Switches in a hired gripper get replaced by people without gauges, so something must set their height. An M8 inductive switch, 8 mm across, comes up from below through a 9.8 mm hole, 14.5 mm long, in the aluminium head. Measured from the hole's upper end, its face must stop at +0.2 mm; a jaw slides past at +1.0 and a steel cam at +1.2. Under the head, a clamp's top lies 5.5 mm below the hole's lower end, and a wall stands 5.5 mm from the hole's axis. The switch must see the cam but not this part. The need is 800 a year.

A cap with a closed top does the job: the switch is pushed up until it touches the cap's floor. Acetal is invisible to an inductive switch and turns cleanly, so the cap is turned and parted from rod, then drilled. A common 8.1 mm drill has a point 2.4 mm long, which would break through the thin floor, so it stops short and a flat-ended drill finishes the bore.

The floor is 0.6 mm thick. With the switch's face at +0.2 mm the cap ends at +0.8, which leaves 0.2 mm under the jaw. The bore is 8.1 mm for the 8 mm switch, and the outside is 9.84 mm, a light press in the hole, with 0.87 mm of wall.

A press fit alone could creep up into the jaw when a switch is pushed hard. A collar 10.9 mm across therefore bears under the head. It is 5.3 mm long and ends 0.2 mm above the clamp, so the cap cannot drop out either. Its 5.45 mm radius just clears the wall.

The model, in build123d:

```python
"""Sensor stop. A cap whose collar bears under the head, so that its floor holds the switch 1 mm under the cam.

The solid's z counts up from the collar's lower end; the upper end of the hole in the head is at z = 19.8.
The constants in _Z are heights above the gripper's mounting face.
"""

from build123d import *

HEAD_Z = 63
LEAD = 0.5
JAW_Z = 78.5
SENSOR_WAY_D = 9.8
BRACKET_Z = 42.5
BRACKET_H = 15
STOP_BORE, STOP_COLLAR_D, STOP_PRESS, STOP_FLOOR = 8.1, 10.9, 0.04, 0.6  # a plastic cap, against whose floor the switch is pushed
STOP_Z, STOP_TOP_Z = BRACKET_Z + BRACKET_H + 0.2, JAW_Z - 0.2
SENSOR_FACE_Z = STOP_TOP_Z - STOP_FLOOR


def turned(outline):
    """The solid of revolution of an outline of (radius, z) about the z axis."""
    with BuildPart() as part:
        with BuildSketch(Plane.XZ):
            Polygon(*outline, align=None)
        revolve(axis=Axis.Z)
    return part.part


r, collar, bore = (SENSOR_WAY_D + STOP_PRESS) / 2, STOP_COLLAR_D / 2, STOP_BORE / 2
shoulder, floor, top = (z - STOP_Z for z in (HEAD_Z, SENSOR_FACE_Z, STOP_TOP_Z))
with BuildPart() as part:
    add(turned([(bore + LEAD, 0), (collar, 0), (collar, shoulder), (r, shoulder), (r, top - LEAD), (r - LEAD, top), (0, top),
                (0, floor), (bore, floor), (bore, LEAD)]))

result = part.part
```
